- This piece sits on the back of the hand, carries a three-finger gripping head and hinges to a forearm brace.
- Datum: the head's axis at the back face of its hub; x toward the elbow, z away from the hand.
- Head: two rails, 15 mm wide and 6.5 mm thick, run back to x = 57.5. Their centre lines lie at y = ±21.65, z = −12.5, and their undersides slope 30° down and outward. One M8 bolt goes square through each at x = 14.5 and reaches 15 mm past the rail, its last 10 mm threaded.
- Brace: 5.6 mm fork gaps centred at y = ±52, with 8 mm pins at x = 84.5, z = −54.5.
- A rod moves along the axis: stay below z = −9 within 12 mm of the centre plane.
- The back of the hand, up to 80 mm wide, lies at z = −37. A 22 mm tape goes round the palm.
- Each wrist pin carries up to 57 N.
- Make 20 a year.

Sloping rails above and a flat hand below suggest a gabled block. It is 56 mm long and 56 mm wide, with its roof at the rails' 30° and its underside at z = −37. The rail bolts screw straight into 20 mm deep sockets, so no nut can press on the hand.

Two arms curve down to the wrist pins. They are 8 mm thick with 93 mm between them, which clears an 80 mm hand. Toward the pins they thin to 5 mm tongues, leaving 0.6 mm of play in the forks. Their holes are 8.4 mm for 8 mm pins.

The palm tape enters a slot in each side, turns round a 6 mm bar and leaves underneath. The outer edges that face the hand are rounded to at least 2 mm. The ends of the tape's slots, at x = 10 and x = 40, come off the printer sharp on the underside, so they are filed round before the plate is worn.

It is printed in PLA on its front face, so that the rail seats stand upright. The arms start well above the bed, on supports. Drilling, thread chasing and filing follow.

The part in CadQuery (millimetres):

```python
"""Hand plate. Drawn in the head's frame."""

import math
import cadquery as cq

WRIST = (84.5, -54.5)  # wrist axis, in the head's frame
FINGERS = (0, 120, 240)  # top, near, far
THREAD, PITCH = 8, 1.25  # M8, ISO form: printed with its piece and then chased clean
CORE = 6.9
NUT_FORM = (7.34, 30)  # pitch diameter and flank angle of every inside thread: M8-6H
PIVOT_HOLE = 8.4  # in every tongue, drilled to size after printing
PILOT_HOLE = 8.2  # steadies a bolt in its fork or in the hand plate, ahead of the thread
TONGUE = 5
LEAD_IN = 0.5
BOLT_LENGTH, THREAD_LENGTH = 21.6, 10  # the plain shank reaches through the rail into the pilot hole
PILOT_END = BOLT_LENGTH - THREAD_LENGTH + 1  # under the head: a tapped hole's thread starts clear of the bolt's run-out
STRAP_SLOT, STRAP_GAP = 30, 3
WRIST_Y = 52  # the middle of each wrist fork: an ear outside the hand plate's arm, and a cheek inside it
PLATE_X = (1.5, 57.5)
PLATE_HALF, PLATE_TOP, PLATE_UNDER = 28, -11, -37
PLATE_CORNER, PLATE_EAVE = 2.5, 4
TROUGH_Z, TROUGH_R = -12, 11  # under the rod, between the rails
PALM_SLOT = (25, -27.8)  # middle of its mouth
PALM_BAR = 6
SOCKET_DEPTH = 20  # of the rail bolts' holes
SHOULDER_X, SHOULDER_TOP = 38.5, -32.5
ARM_T, ARM_R, ARM_EDGE = 8, 10, 2.8
ARM_Y = WRIST_Y + TONGUE / 2 - ARM_T
ARM_FOOT, ARM_CORNER = (41.5, -50), 4.5
ARM_BACK = [(52, SHOULDER_TOP), (72, -35.7)]
ARM_BELLY = [(54, ARM_FOOT[1]), (67, -52.3)]
ARCH_R, CROTCH_R = 18, 18  # inside the arms, seen from the front and from above
SHOULDER_BLEND = 9.5  # from the top of each arm up the side of the block
BLEND_PLAN = [(40.5, 30, 0), (43.5, 41, 0), (55.5, 41, 0)]
SKIN_EDGE = 2  # least radius of the outer edges that face the hand; the ends of the tape's slots are drawn sharp and filed round after printing
RAIL_T = 6.5
RAIL_RADIUS = 25
RAIL_PITCH = 14.5


def polar(a, r, angle):
    return a[0] + r * math.cos(math.radians(angle)), a[1] + r * math.sin(math.radians(angle))


def tan(degrees):
    return math.tan(math.radians(degrees))


def rounded(corners):
    """A sketch through corners (u, v, radius)."""
    outline = cq.Face.makeFromWires(cq.Wire.makePolygon([cq.Vector(u, v, 0) for u, v, _ in corners], close=True))
    for u, v, radius in corners:
        if radius:
            corner = min(outline.Vertices(), key=lambda p: (p.Center() - cq.Vector(u, v, 0)).Length)
            outline = outline.fillet2D(radius, [corner])
    return cq.Sketch().face(outline.outerWire())


def both_sides(half):
    """Corners (x, half width, radius) and their mirror image about the x axis."""
    return half + [(x, -y, r) for x, y, r in reversed(half)]


def left_and_right(half):
    """Corners (y, z, radius) and their mirror image about the centre plane."""
    return half + [(-y, z, r) for y, z, r in reversed(half) if y]


def creases(part):
    """The edges at which two faces don't run into each other smoothly."""
    faces = part.faces().vals()
    pairs = [(e, [f.normalAt(e.positionAt(0.5)) for f in faces if any(e.isSame(o) for o in f.Edges())]) for e in part.edges().vals()]
    return [e for e, normals in pairs if math.degrees(normals[0].getAngle(normals[-1])) > 5]


def pivot_bore(x, y, z, width, d=PIVOT_HOLE):
    """A hole along y through a wall of that width, with a lead-in at each mouth."""
    r, half = d / 2, width / 2
    return (
        cq.Workplane("XY", origin=(x, y, z))
        .polyline([(0, half + 1), (r + LEAD_IN + 1, half + 1), (r, half - LEAD_IN),
                   (r, LEAD_IN - half), (r + LEAD_IN + 1, -half - 1), (0, -half - 1)])
        .close()
        .revolve(360, (0, 0, 0), (0, 1, 0))
    )


def thread_groove():
    """One turn of the groove of a nut. It starts on +x at z = 0."""
    pitch_d, flank = NUT_FORM
    root, mouth = THREAD / 2 + 0.04, CORE / 2 - 0.04
    at_root = PITCH / 4 - abs(root - pitch_d / 2) * tan(flank)
    at_mouth = PITCH / 4 + abs(mouth - pitch_d / 2) * tan(flank)
    return (
        cq.Workplane("XZ")
        .polyline([(root, at_root), (mouth, at_mouth), (mouth, -at_mouth), (root, -at_root)])
        .close()
        .sweep(cq.Wire.makeHelix(PITCH, PITCH, THREAD / 2), isFrenet=True)
    )


def rail_place(finger):
    """A rail's own frame: x runs rearward along its middle, and z up through its holes."""
    return (
        cq.Location((0, 0, 0), (1, 0, 0), finger)
        * cq.Location((0, 0, RAIL_RADIUS))
        * cq.Location((0, 0, 0), (1, 0, 0), -90 if finger < 180 else 90)
    )


def rail_seat(finger):
    """The place of the bolt in a rail's front hole."""
    return rail_place(finger) * cq.Location((RAIL_PITCH, 0, RAIL_T / 2), (0, 0, 1), 90)


def bolt_socket(mouth, floor):
    """The room for a bolt between two depths under its head: lead-in, pilot, thread and a pointed floor"""
    r, core, step = PILOT_HOLE / 2, CORE / 2, -PILOT_END
    socket = (
        cq.Workplane("XZ")
        .polyline([(0, 1 - mouth), (r + LEAD_IN + 1, 1 - mouth), (r, -mouth - LEAD_IN), (r, step),
                   (core, step + core - r), (core, -floor), (0, -floor - 0.3 * CORE)])
        .close()
        .revolve(360, (0, 0, 0), (0, 1, 0))
    )
    groove = thread_groove()
    for k in range(math.ceil((3 - floor) / PITCH), math.floor(step / PITCH) + 1):
        socket = socket.union(groove.translate((0, 0, k * PITCH)))
    return socket


slope = FINGERS[1] - 90
apex = -RAIL_T / 2 / math.cos(math.radians(slope))
outside, beyond = ARM_Y + ARM_T, WRIST[0] + 2 * ARM_R

# Both arms and the arch between them
back, end, belly = (polar(WRIST, ARM_R, angle) for angle in (53, -45, -135))
arms = (
    cq.Workplane("XZ", origin=(0, outside, 0))
    .polyline([ARM_BACK[0], (SHOULDER_X, SHOULDER_TOP), ARM_FOOT, ARM_BELLY[0]])
    .spline([*ARM_BACK, back], tangents=[(1, 0), polar((0, 0), 1, 53 - 90)])
    .moveTo(*back)
    .threePointArc(end, belly)
    .spline([*ARM_BELLY, belly], tangents=[(1, 0), polar((0, 0), 1, -135 + 90)])
    .wire()
    .extrude(2 * outside)
)
arms = arms.edges("|Y").filter(lambda e: e.Center().x < ARM_BACK[0][0] - 1).fillet(ARM_CORNER)
arms = arms.faces("<Y or >Y").edges().fillet(ARM_EDGE)
arch = (
    cq.Workplane("YZ")
    .placeSketch(rounded(left_and_right([(ARM_Y, PLATE_UNDER, ARCH_R), (ARM_Y, -beyond, 0)])))
    .extrude(beyond)
)
arms = arms.cut(arch)
# Each arm thins to a tongue for its wrist fork
crotch = (
    cq.Workplane("XY")
    .placeSketch(rounded(both_sides([(PLATE_X[1], outside - TONGUE, CROTCH_R), (beyond, outside - TONGUE, 0)])))
    .extrude(-beyond)
)
arms = arms.cut(crotch)
# No sharp edge toward the skin, and the arch is flush with the block's underside
arms = arms.newObject(creases(arms)).fillet(SKIN_EDGE)

flank, top = PLATE_HALF - 0.1, SHOULDER_TOP - 0.2
foot = flank + SHOULDER_BLEND + 0.5
blend = (
    cq.Workplane("YZ")
    .placeSketch(rounded(left_and_right([(flank, top + SHOULDER_BLEND + 0.5, 0), (flank, top, SHOULDER_BLEND),
                                         (foot, top, 0), (foot, top - 2.5, 0)])))
    .extrude(PLATE_X[1])
    .intersect(cq.Workplane("XY").placeSketch(rounded(both_sides(BLEND_PLAN))).extrude(PLATE_UNDER))
)

# Gabled block that the rails sit on
plate = (
    cq.Workplane("YZ", origin=(PLATE_X[0], 0, 0))
    .placeSketch(rounded(left_and_right([((apex - PLATE_TOP) / tan(slope), PLATE_TOP, PLATE_CORNER),
                                         (PLATE_HALF, apex - PLATE_HALF * tan(slope), PLATE_EAVE),
                                         (PLATE_HALF, PLATE_UNDER, PLATE_CORNER)])))
    .extrude(PLATE_X[1] - PLATE_X[0])
    .faces("<X or >X")
    .edges()
    .fillet(SKIN_EDGE)
)
plate = plate.union(blend)
plate = plate.cut(cq.Workplane("YZ").center(0, TROUGH_Z).circle(TROUGH_R).extrude(PLATE_X[1]))
plate = plate.union(arms)

# Strap ways: in at each side, round a bar and out below
top, low, bar = PALM_SLOT[1] + STRAP_GAP / 2, PALM_SLOT[1] - STRAP_GAP / 2, PLATE_HALF - PALM_BAR
way_out = [(bar - STRAP_GAP, PLATE_UNDER, SKIN_EDGE), (bar - STRAP_GAP - 2.5, PLATE_UNDER, 0), (bar - STRAP_GAP - 2.5, PLATE_UNDER - 1, 0),
           (bar + 2.5, PLATE_UNDER - 1, 0), (bar + 2.5, PLATE_UNDER, 0), (bar, PLATE_UNDER, SKIN_EDGE)]
strap_way = (
    cq.Workplane("YZ", origin=(PALM_SLOT[0] - STRAP_SLOT / 2, 0, 0))
    .placeSketch(rounded([(PLATE_HALF + 1, top, 0), (bar - STRAP_GAP, top, 2 + STRAP_GAP), *way_out,
                          (bar, low, 2), (PLATE_HALF, low, 2), (PLATE_HALF, low - 2.5, 0), (PLATE_HALF + 1, low - 2.5, 0)]))
    .extrude(STRAP_SLOT)
)
plate = plate.cut(strap_way).cut(strap_way.mirror("XZ"))

socket = bolt_socket(RAIL_T, RAIL_T + SOCKET_DEPTH)
for finger in FINGERS[1:]:
    plate = plate.cut(cq.Workplane(obj=socket.val().moved(rail_seat(finger))))
for y in (WRIST_Y, -WRIST_Y):
    plate = plate.cut(pivot_bore(WRIST[0], y, WRIST[1], TONGUE))

result = plate
```
